This gear is fixed to a wheel's standing axle. A motor in the turning casing rolls its pinion round it, at 10 to 1. Heights are from the axle's locating collar, positive toward the free end.

- Axle: 30 mm seat, 8 × 7 × 18 key standing 3 mm proud, circlip at +20.
- Pinion: 12 teeth, module 1, 20° pressure angle, right-hand helix of 20°, shift +0.5, centre distance 70.24 mm, from −14.5 to +5.5. It is slid into mesh from the free end.
- A bearing hub and its retainer, 86 mm across, turn below −1.5.
- The casing turns outside a 66 mm radius and below −16.5. Above +5.5, a tube of 43 mm bore turns round the hub.
- Peak torque 52 N m, reversing; grease for life.
- 2,000 a year.

Ten to one on 12 teeth makes 120, left-handed. With the given centres, a shift of −0.5 matches the pinion's +0.5.

The bearing hub fills the middle of the tooth plane, so the gear is dished over it. An 18 mm wide toothed rim, hollowed to 104 mm, hangs from a 4.5 mm web, and the 42 mm hub rises 20 mm to the circlip.

Tooth force is 52 / 0.06385 = 814 N. With one pair of teeth in contact, the stress comes near 890 MPa, which calls for case-hardened 16MnCr5. The key presses on its slot with 3,467 N over 30 mm², or 116 MPa.

Bar would lose most of its weight round the hub and in the dish, so the blank is drop-forged, then turned, broached, hobbed and hardened, and its bore ground. The tooth ends facing the incoming pinion are chamfered 1 mm, so the teeth find each other.

The part in build123d (millimetres):

```python
"""Gear. The fixed gear, dished over the casing's bearing hub. z runs along the axle toward its free end, from the wheel's centre; the axle's locating collar is at z = -37.5."""

import math
from build123d import *

gear_seat_d = 30
gear_key, gear_key_depth = (8, 7, 18), 4  # DIN 6885 A
module = 1
helix = 20
pressure_angle = 20
gear_teeth = 120
shift = 0.5
backlash = 0.1
mesh_z = -42
gear_w = 18
tooth_lead = 1
gear_rim_r, gear_hub_r, gear_hub_z0, gear_hub_z1 = 52, 21, -37.5, -17.5
face_module = module / math.cos(math.radians(helix))
gear_tip_r = face_module * gear_teeth / 2 + module * (1 - shift)


def polar(r, angle):
    return r * math.cos(math.radians(angle)), r * math.sin(math.radians(angle))


def section(*corners):
    """A half section in the XZ plane. A corner is (r, z) or (r, z, fillet); [r, z] in square brackets is a point that an arc passes through."""
    with BuildSketch() as sketch:
        with BuildLine():
            ring = [*corners, corners[0]]
            for before, here, after in zip([None, *ring], ring, ring[1:]):
                if isinstance(here, list):
                    ThreePointArc(before[:2], tuple(here), after[:2])
                elif not isinstance(after, list):
                    Line(here[:2], after[:2])
        make_face()
        for r, z, radius in (c for c in corners if len(c) == 3):
            fillet(sketch.vertices().sort_by_distance((r, z, 0))[0], radius)
    return Plane.XZ * sketch.face()


def helical_teeth(teeth, x, tip_r, hand, width, phase):
    """A toothed disc about the mesh plane; x is its profile shift, hand +1 is right-handed, and a tooth stands at `phase` on that plane."""
    pitch_r, normal = face_module * teeth / 2, math.radians(pressure_angle)
    alpha = math.atan(math.tan(normal) / math.cos(math.radians(helix)))
    base_r, root_r = pitch_r * math.cos(alpha), pitch_r - module * (1.25 - x)
    half = (face_module * (math.pi / 2 + 2 * x * math.tan(normal)) - backlash) / (2 * pitch_r) + math.tan(alpha) - alpha
    start_r = max(root_r + 0.25 * module, base_r + 0.01 * module)
    flank = []
    for r in (start_r, (start_r + tip_r) / 2, tip_r):
        roll = math.acos(base_r / r)
        flank.append((r, math.degrees(half - math.tan(roll) + roll)))
    foot, hollow = ((root_r + up * module, flank[0][1] + math.degrees(out * module / root_r)) for up, out in ((0, 0.25), (0.07, 0.07)))
    turn = hand * math.degrees(width * math.tan(math.radians(helix)) / pitch_r)
    edges, step = [], 360 / teeth
    for k in range(teeth):
        middle = phase - turn / 2 + k * step
        rise, fall = ([Vector(*polar(r, middle + s * a), mesh_z - width / 2) for r, a in (foot, hollow, *flank)] for s in (-1, 1))
        following = Vector(*polar(root_r, middle + step - foot[1]), mesh_z - width / 2)
        edges += [Edge.make_three_point_arc(*rise[:3]), Edge.make_three_point_arc(*rise[2:]), Edge.make_line(rise[4], fall[4]),
                  Edge.make_three_point_arc(*fall[:1:-1]), Edge.make_three_point_arc(*fall[2::-1]), Edge.make_line(fall[0], following)]
    return Solid.extrude_linear_with_rotation(Face(Wire(edges)), (0, 0, mesh_z - width / 2), (0, 0, width), turn)


def tooth_chamfer(tip_r, z, way):
    """What is turned off the teeth's ends at the face z, which looks along `way`, so that they find their mesh."""
    with BuildPart() as corner:
        revolve(section((tip_r - tooth_lead - 0.5, z + way * 0.5), (tip_r + 0.5, z + way * 0.5), (tip_r + 0.5, z - way * (tooth_lead + 0.5))), Axis.Z)
    return corner.part


gear_keyway_to = gear_seat_d / 2 + gear_key[1] - gear_key_depth + 0.3

z0, z1, bore = mesh_z - gear_w / 2, mesh_z + gear_w / 2, gear_seat_d / 2
with BuildPart() as gear:
    add(helical_teeth(gear_teeth, -shift, gear_tip_r, -1, gear_w, 90 + 180 / gear_teeth))
    add(tooth_chamfer(gear_tip_r, z1, 1), mode=Mode.SUBTRACT)
    revolve(section((0, z1), (gear_hub_r, z1), (gear_hub_r, gear_hub_z1 - 0.5), (gear_hub_r - 0.5, gear_hub_z1), (0, gear_hub_z1)), Axis.Z)
    revolve(section((0, z0), (gear_rim_r, z0), (gear_rim_r - 1.5, gear_hub_z0, 3), (bore + 0.5, gear_hub_z0), (bore, gear_hub_z0 + 0.5), (bore, gear_hub_z1 - 0.5),
                    (bore + 0.5, gear_hub_z1), (0, gear_hub_z1)), Axis.Z, mode=Mode.SUBTRACT)
    with Locations((0, 0, gear_hub_z0)):
        Box(gear_key[0], gear_keyway_to, gear_hub_z1 - gear_hub_z0, align=(Align.CENTER, Align.MAX, Align.MIN), mode=Mode.SUBTRACT)

result = gear.part
```
